In a robotic mower the blade motor's cup rises and falls by 40 mm inside this fixed part, which also keeps it from turning. Heights are above the ground.
- The cup is 82.5 mm across at its top and narrows downward by 0.55 degrees a side. Its top moves between 144.5 and 184.5 mm.
- Three lugs on it, 4 to 4.3 mm thick and 11.5 mm tall, end level with its top. They must reach ramps outside this part.
- The ramps' drum turns by 100 degrees around this part, greased. Its bore is 90.5 mm at its foot, which rests at 121.2 mm; a 0.7 mm chamfer there leaves room for a rounded root of 1 mm on this part.
- The tub has four bosses, 8.5 mm across, at radius 69, ending at 118.2 mm. Its collar, radius 59 to 62, ends at 117 mm; a bellows' lip on it must be clamped to 1.2 mm.
- Below 117 mm the bellows comes in to radius 45.
- A stone may push the lowered cutter sideways with 125 N at 20 mm.
- 20,000 a year.

The stone decides the length. With the cutter lowered, the push acts 84 mm below the tube's lower end at 104 mm, and the cup is held over only 40.5 mm. The tube's end then takes 125 x 124.5 / 40.5 = 384 N. Ending the tube higher would shorten that hold, so it runs down inside the collar. Glass-filled PP is stiff enough and does not swell in damp.

The bore widens upward by 0.55 degrees, which is the mould's draft and matches the cup's taper. Radial play is 0.3 mm with the cutter down and 0.7 mm with it up. The wall is 3.6 mm at the flange and 2.3 mm at the top.

Three slots, open at the top, let the lugs drop in at assembly. They end at 131 mm, 2 mm below the lowest lug, so the ramps alone carry the cutter.

The 3 mm flange clamps the bellows and gives the drum its seat. Two rings under it fit over tub bosses and centre the tube.

The model, in build123d:

```python
"""Guide. A fixed tube with three slots, which keep the motor cup from turning."""

import math
from build123d import *

WALL = 3
DRAFT = 1
BORE_DRAFT = 0.6
ROOT_R = 1
BIG_CLEAR = 4.5
BIG_BOSS = 8.5
CUT_LOW = 30
PILOT_PLAY = 0.3
CUP_H = 3
COLLAR_R, COLLAR_Z, GUIDE_SCREW_R = 59, 117, 69
LUG_Z = 105
LUG_T = 4
LIP_GAP = 1.2
GUIDE_Z, GUIDE_LOW, GUIDE_TOP, GUIDE_BORE_R, GUIDE_R = COLLAR_Z + LIP_GAP, 104, 186, 41.15, 44.9


def rise(angle):
    return math.tan(math.radians(angle))


def polar(r, angle):
    return r * math.cos(math.radians(angle)), r * math.sin(math.radians(angle))


def around(r, count, start=0):
    return [polar(r, start + 360 * k / count) for k in range(count)]


def lathe(*outline):
    """An outline of (r, z), revolved about z."""
    return Solid.revolve(Face(Wire.make_polygon([(r, 0, z) for r, z in outline])), 360, Axis.Z)


def turned(*outline, at=((0, 0),), mode=Mode.ADD):
    with Locations(*at):
        add(lathe(*outline), mode=mode)


def pin(d, root, tip, draft=DRAFT):
    """A drafted round, d across at its tip and wider at its root."""
    return lathe((0, root), (d / 2 + abs(tip - root) * rise(draft), root), (d / 2, tip), (0, tip))


def bosses(places, d, root, tip, draft=DRAFT, mode=Mode.ADD):
    with Locations(*places):
        add(pin(d, root, tip, draft), mode=mode)


def holes(places, d, mouth, floor, draft=0):
    """Holes, d across at the mouth."""
    bosses(places, d - 2 * abs(floor - mouth) * rise(draft), mouth, floor, draft, Mode.SUBTRACT)


def pilot_cup(root, way=1, longer=0):
    """A ring with a lead-in, which takes the end of a screw boss; it may be longer along x."""
    r, top = (BIG_BOSS + PILOT_PLAY) / 2, root + way * CUP_H
    outside, inside = [(r + 2.1, root), (r + 2, top)], [(r, root), (r + 0.05, top - way), (r + 0.9, top)]
    if not longer:
        return lathe(*outside, *inside[::-1])
    slot = lambda rings: Solid.make_loft([Pos(0, 0, z) * oblong(2 * r + longer, 2 * r, r).faces()[0].outer_wire() for r, z in rings], True)
    return slot(outside).cut(slot(inside))


def drafted(sketch, root, tip, draft=DRAFT, plane=Plane.XY):
    """The sketch, laid at the height root of the plane and drawn to the height tip, narrowing as it goes."""
    face = plane.offset(root) * sketch.faces()[0]
    way = plane.z_dir * (tip - root)
    face = face if face.normal_at().dot(way) > 0 else -face
    return Solid.extrude_taper(face, way, draft) if draft else Solid.extrude(face, way)


def oblong(w, l, r=0, at=(0, 0)):
    with BuildSketch(mode=Mode.PRIVATE) as sketch:
        with Locations(at):
            if not r:
                Rectangle(w, l)
            elif 2 * r >= min(w, l):
                SlotOverall(max(w, l), min(w, l), rotation=90 * (l > w))
            else:
                RectangleRounded(w, l, r)
    return sketch.sketch


def inside_corners(shape, where=lambda middle: True):
    """The edges at which two faces meet in a sharp inside corner, chosen by where their middle lies."""
    sides, corners = {}, []
    for face in shape.faces():
        for edge in face.edges():
            sides.setdefault(edge, []).append((edge, face))
    for (edge, face), (_, other) in (pair for pair in sides.values() if len(pair) == 2):
        a, b = face.normal_at(edge @ 0.5), other.normal_at(edge @ 0.5)
        if a.get_angle(b) > 40 and a.cross(b).dot(edge % 0.5) < 0 and where(edge @ 0.5):
            corners.append(edge)
    return corners


flange, slot = GUIDE_Z + WALL, CUT_LOW + LUG_Z - LUG_T / 2 - 2
lean = lambda a, b: (b - a) * rise(BORE_DRAFT - 0.05)
with BuildPart() as guide:
    turned((GUIDE_BORE_R, GUIDE_LOW), (GUIDE_R - 0.5, GUIDE_LOW), (GUIDE_R - 0.2, GUIDE_Z), (COLLAR_R + 5, GUIDE_Z), (COLLAR_R + 5, flange),
           (GUIDE_R, flange), (GUIDE_R - lean(flange, GUIDE_TOP), GUIDE_TOP), (GUIDE_BORE_R + lean(GUIDE_LOW, GUIDE_TOP), GUIDE_TOP))
    fillet(inside_corners(guide.part), ROOT_R)
    bosses(around(GUIDE_SCREW_R, 4, 45), 15, GUIDE_Z, flange, 0)
    with Locations(*around(GUIDE_SCREW_R, 2, 45)):
        add(pilot_cup(GUIDE_Z, -1))
    holes(around(GUIDE_SCREW_R, 4, 45), BIG_CLEAR, GUIDE_Z, flange)
    with PolarLocations(0, 3):
        add(drafted(oblong(12, LUG_T + 0.6 + 2 * lean(slot, GUIDE_TOP), at=(GUIDE_R - 2, 0)), GUIDE_TOP, slot, BORE_DRAFT - 0.05), mode=Mode.SUBTRACT)

result = guide.part
```
